- The mouth of a pool cleaner: leads 70 l/min from a sole pad into a turning tube, and holds the pad to the hood.
- Datum: floor under the pad's centre; x toward the hose, z up.
- Tube: axis through (0, 0, 20), rising 40° toward +x. It is 45 mm across from 22 to 29 mm along the axis, then 46.4 mm from 30 to 49. Side force 10 N.
- Pad: seat of radius 48 at z 16, flat side at x 44.6, central hole 86 mm; soft lips reach in to radius 46.7 above z 18.5.
- Hood: ring of radius 43 to 44.8, lower edge z 18.5, for x below 17, with 4.3 mm notches at ±y. Lip edge at x −39.9, top z 31, 12 wide. Edges at y ±31.6, x 18 to 48, top rising in a slight arc from z 48.0 to 48.9.
- 60 N pulls it from the hood; floor drag twists it.
- Removable by hand. 100,000 a year.

Springing tabs and a wet running bearing in one piece point to acetal, injection moulded.

A 2.5 mm plate of radius 48 fills the pad's seat. From it rises a cowl with 2 mm walls, which turns the water into the tube. The cowl ends in a sleeve 10.5 mm long and 47.0 mm in bore: 0.3 mm of radial gap lets the tube turn, and the length both carries the side force and slows leakage without a seal.

The hook at −x goes in first at a slant; then two tabs, 10 mm wide and 1.9 mm thick at the root, snap over the hood's edges. They bend 0.8 mm over about 30 mm, a strain of 1.5 × 1.9 × 0.8 / 30² = 0.25%, so they survive many removals.

Two ribs of 42.85 mm radius centre the plate in the ring. A 4 mm key on each rib enters a notch with 0.15 mm play a side. That limits twist to about 0.2°, and the tabs stay caught.

CAD program (CadQuery, mm):

```python
"""Foot flange."""

import math
import cadquery as cq

LEAN, AXIS_Z = 40, 20
COS, SIN = math.cos(math.radians(LEAN)), math.sin(math.radians(LEAN))
PIPE = cq.Plane(origin=(0, 0, AXIS_Z), xDir=(-SIN, 0, COS), normal=(COS, 0, SIN))  # x, y, z are t, w, s: t square to the tube and upward, w to the side, s up along its axis
DRAFT = 0.7
TAPER = math.tan(math.radians(DRAFT))
HOOD_CREST, HOOD_ARC = (78, 48.8), 1500  # the hood's top is an arc along x: x, z of its crest, and its radius
DECK_EDGE = 31.6  # y of the edges on which the foot flange locks
SOCKET_R = (43, 44.8)
LIP_Z = 31
LIP_X = -39.9
PLATE_R, PLATE_Z, PLATE_EDGE = 48, (16, 18.5), 44.5
THROAT_PLAN, THROAT_R, THROAT_S, THROAT_WALL = (3.5, 39.5), 26.8, 32.5, 2  # x and r of its plan, r of its arch, s of its end wall
MOUTH_R, MOUTH_TOP = 23.5, 41  # bore and upper end of the sleeve in which the tube turns
MOUTH_SPLIT = cq.Plane(origin=PIPE.origin + PIPE.zDir * ((THROAT_S - THROAT_WALL + MOUTH_TOP) / 2), xDir=(-0.05, 0, 1), normal=(1, 0, 0.05))  # where the mould's halves meet in it
TAB_X, TAB_W, TAB_T, BARB, CATCH_PLAY = 25, 10, 1.9, 1.1, 0.25
PILOT_ARC, PILOT_H = (70, 166), 4  # degrees from and to, and height of the two ribs that centre the flange in the hood
KEY_W = 4
KEY_R = 45.6


def revolved(*points, angle=360):
    """A round piece about z, from half a section through it, as r and height."""
    return cq.Workplane("XZ").polyline(points).close().revolve(angle, (0, 0, 0), (0, 1, 0))


def deck_z(x, y=0):
    """Height of the hood's top face, over whose edges the tabs catch."""
    return HOOD_CREST[1] - HOOD_ARC + math.sqrt((HOOD_ARC + TAPER * abs(y)) ** 2 - (x - HOOD_CREST[0]) ** 2)


def throat(wall=0):
    """The cowl over the inlet as a solid, or the room that lies a wall inside it."""
    r, (x, plan) = THROAT_R - wall, THROAT_PLAN
    shoulder = (r * math.cos(math.radians(88)), r * math.sin(math.radians(88)))
    return (
        cq.Workplane(PIPE)
        .workplane(offset=THROAT_S - wall)
        .moveTo(shoulder[0], -shoulder[1])
        .threePointArc((r, 0), shoulder)
        .lineTo(-40, r + 1.4)
        .lineTo(-40, -r - 1.4)
        .close()
        .extrude(-80)
        .intersect(cq.Solid.makeCone(plan - wall, plan - wall - 1, 50, cq.Vector(x, 0, PLATE_Z[0] - wall)))
    )


def hook(top, across):
    """A snap hook that stands on the plate: its face is x = 0, its barb points to +x and catches at top."""
    drafted = (
        cq.Workplane("XY", origin=(0, 0, PLATE_Z[0]))
        .rect(10, across)
        .extrude(top + 5 - PLATE_Z[0], taper=DRAFT)
    )
    return (
        cq.Workplane("XZ")
        .polyline([(0.6, PLATE_Z[0]), (0.6, PLATE_Z[1]), (0, PLATE_Z[1] + 1.2), (0, top), (BARB, top), (BARB, top + 0.6), (-0.5, top + 4), (0.5 - TAB_T, top + 4), (-TAB_T, PLATE_Z[0])])
        .close()
        .extrude(across / 2, both=True)
        .intersect(drafted)
    )


TAB_Y = DECK_EDGE - 0.3
HOOKS = [(cq.Location((LIP_X + 0.3, 0, 0), (0, 0, 1), 180), LIP_Z + CATCH_PLAY, TAB_W + 1)] + [
    (cq.Location((TAB_X, side * TAB_Y, 0), (0, 0, 1), side * 90), deck_z(TAB_X + TAB_W / 2, TAB_Y + BARB) + CATCH_PLAY, TAB_W)
    for side in (1, -1)
]


def make_foot_flange():
    z0, z1 = PLATE_Z
    half = [(KEY_W / 2, z1), (KEY_W / 2 - 0.05, z1 + PILOT_H - 1.2), (KEY_W / 2 - 0.7, z1 + PILOT_H - 0.2)]
    key = (
        cq.Workplane("XZ")
        .workplane(offset=SOCKET_R[0] - 1)
        .polyline(half + [(-x, z) for x, z in half[::-1]])
        .close()
        .extrude(KEY_R - SOCKET_R[0] + 1)
    )

    flange = revolved((0, z0), (PLATE_R - 1.2, z0), (PLATE_R, z0 + 0.6), (PLATE_R, z1), (0, z1))
    flange = flange.cut(cq.Workplane("YZ").workplane(offset=PLATE_EDGE).rect(200, 200).extrude(10))
    flange = flange.union(throat()).cut(throat(THROAT_WALL))

    # the sleeve: the tube's lower bearing, and a long narrow gap against leaks
    sleeve = cq.Workplane(PIPE).workplane(offset=THROAT_S).circle(MOUTH_R + THROAT_WALL).extrude(MOUTH_TOP - THROAT_S)
    bore = revolved((0, THROAT_S - THROAT_WALL), (MOUTH_R, THROAT_S - THROAT_WALL), (MOUTH_R, MOUTH_TOP - 0.8), (MOUTH_R + 1, MOUTH_TOP), (0, MOUTH_TOP))
    flange = flange.union(sleeve).cut(bore.val().moved(cq.Location(PIPE)))

    for side in (1, -1):  # its bore is relieved where one half would overhang the other in the mould
        corners = [MOUTH_SPLIT.origin + way * side for way in (cq.Vector(0, 0, 0), PIPE.zDir * 7, MOUTH_SPLIT.xDir * 10)]
        relief = cq.Workplane("XZ").polyline([(c.x, c.z) for c in corners]).close().extrude(MOUTH_R + 0.1, both=True)
        flange = flange.cut(relief)

    for place, top, across in HOOKS:
        flange = flange.union(hook(top, across).val().moved(place))

    r = SOCKET_R[0] - 0.15
    pilot = revolved(
        (r - 1.8, z1), (r, z1), (r - 0.06, z1 + PILOT_H - 1), (r - 0.7, z1 + PILOT_H), (r - 1.7, z1 + PILOT_H),
        angle=PILOT_ARC[1] - PILOT_ARC[0],
    )
    for angle in (PILOT_ARC[0], -PILOT_ARC[1]):
        flange = flange.union(pilot.rotate((0, 0, 0), (0, 0, 1), angle))
    for angle in (0, 180):
        flange = flange.union(key.rotate((0, 0, 0), (0, 0, 1), angle))
    return flange


result = make_foot_flange()
```
